We need a cover for the belt drive on the right of a robot's upper arm. Work from the arm's rim as datum, origin on the shoulder axis, z up to the elbow axis at 270.

The rim's outline is an arc of R74.4 about the shoulder and R58.4 about the elbow, joined by a straight line behind and a hollow of about R500 in front, centred at x 551, z 171. M3 threads lie at (±55, 36) and (±39, 242), flush with the rim.

Under the cover a belt runs from a pulley at the elbow axis to one at (−8, 125), both up to 50 mm across over belt and rims. The highest moving screw heads stand 19 mm above the rim, at the elbow. Nothing loads the cover but a hand leaning on it. It comes off for belt work, indoors, and should not feed a flame. 600 a year.

A light, closed shape with screw wells, wanted in hundreds, suits moulding. I use flame-retardant ABS with an even 2.5 mm wall, thinned to 1.75 mm round the screw wells. Sheet metal would need seams along the curved outline.

The cover is 24 mm high. Its roof is 21.5 mm above the rim inside, which clears the turning screw heads by 2.5 mm. An upright edge 8 mm high follows the rim almost flush. From there a bevel 29 mm wide leads to the flat top, which stiffens the shell without ribs.

Four wells bring the screws down to a 2.5 mm floor on the rim, so tightening them presses solid plastic and does not bend the roof. Each well is at least 6.2 mm wide, for a 5.5 mm screw head. Edge and wells have draft, and nothing is undercut, so a plain two-part mould opens straight along the screws.

The model, in build123d:

```python
"""Right arm cover. The arm's rim lies at y = -87, not at 0, and the cover stands out from it toward -y."""

import math
from functools import cache
from build123d import *

ARM_LENGTH = 270
SKIN = 2.5
DRAFT = math.tan(math.radians(1.2))
CLEAR = {2.5: 2.9, 3: 3.4, 4: 4.5, 5: 5.5, 10: 11}
ARM_SIDE = [(0, 0, 75), (551, 171, -500), (0, ARM_LENGTH, 59)]
CHEEK_RIM = 87
ARM_COVER_EDGE, ARM_COVER_TOP, ARM_BEVEL = 95, 111, 29
ARM_POSTS = [(55, 36), (-55, 36), (39, 242), (-39, 242)]
X = Vector(1, 0, 0)
Y = Vector(0, 1, 0)


def facing(origin, way):
    """The plane at origin that looks along way."""
    way = Vector(way)
    return Plane(origin, x_dir=Y if abs(way.X) > 1e-6 else X, z_dir=way)


def side(y):
    """The plane of a side view, with x and z as its coordinates."""
    return Plane.XZ.offset(-y)


def polar(r, angle, z=0):
    return Vector(r * math.cos(math.radians(angle)), r * math.sin(math.radians(angle)), z)


def outline(circles, inset=0):
    """Arcs on the circles, joined by their tangents, and moved inward by inset."""
    rounds = [(Vector(x, y), r - inset) for x, y, r in circles]
    runs = []
    for (a, ra), (b, rb) in zip(rounds, rounds[1:] + rounds[:1]):
        out = polar(1, math.degrees(math.atan2((b - a).Y, (b - a).X) - math.acos((ra - rb) / (b - a).length)))
        runs.append((a + out * ra, b + out * rb))
    edges = []
    for (start, end), (onward, _) in zip(runs, runs[1:] + runs[:1]):
        edges += [Edge.make_line(start, end), Edge.make_tangent_arc(end, end - start, onward)]
    return Wire(edges)


def rod(origin, way, d, length, slope=0):
    """A cylinder from origin along way; with slope, a drafted boss."""
    if slope:
        return Solid.make_cone(d / 2, d / 2 - slope * length, length, facing(origin, way))
    return Solid.make_cylinder(d / 2, length, facing(origin, way))


def bevelled(shape, even, rim, edge, top, bevel, wall=0):
    """A right-hand cover: an upright edge, a wide bevel, even all round or not, and a flat top; with a wall, the room in it."""
    ease = wall * math.tan(math.atan2(top - edge, bevel) / 2)
    drop = wall * math.tan(math.atan2(bevel, top - edge) / 2)
    rows = [(rim, wall), (edge - drop, wall + 2 * DRAFT * (edge - drop - rim)), (top - wall, bevel + ease)]
    with BuildPart() as body:
        if even:
            for (y, inset), (next_y, next_inset) in zip(rows, rows[1:]):
                extrude(side(-y) * Face(shape(inset)), next_y - y, dir=-Y, taper=math.degrees(math.atan2(next_inset - inset, next_y - y)))
        else:
            add(Solid.make_loft([side(-y) * shape(inset) for y, inset in rows], ruled=True))
        fillet([e for e in body.edges() if e.bounding_box().size.Y < 0.01 and e.center().Y < -rim - 1], (3.5 if even else 5) - wall)
    return body.part


@cache
def arm_cover_bodies():
    """The outside of the right arm cover, and the room in it."""
    sizes = (lambda inset: outline(ARM_SIDE, inset + 0.5), True, CHEEK_RIM, ARM_COVER_EDGE, ARM_COVER_TOP, ARM_BEVEL)
    high = ARM_COVER_TOP - CHEEK_RIM
    with BuildPart() as outside:
        add(bevelled(*sizes))
        for x, z in ARM_POSTS:
            add(rod((x, -CHEEK_RIM - SKIN, z), -Y, 6.2, high, -DRAFT), mode=Mode.SUBTRACT)
            add(rod((x, -CHEEK_RIM, z), -Y, CLEAR[3], SKIN), mode=Mode.SUBTRACT)
    with BuildPart() as room:
        add(bevelled(*sizes, SKIN))
        add([rod((x, -CHEEK_RIM, z), -Y, 9.6, high, -DRAFT) for x, z in ARM_POSTS], mode=Mode.SUBTRACT)
    return outside.part, room.part


def shell(outside, room):
    with BuildPart() as cover:
        add(outside)
        add(room, mode=Mode.SUBTRACT)
    return cover.part


result = shell(*arm_cover_bodies())
```
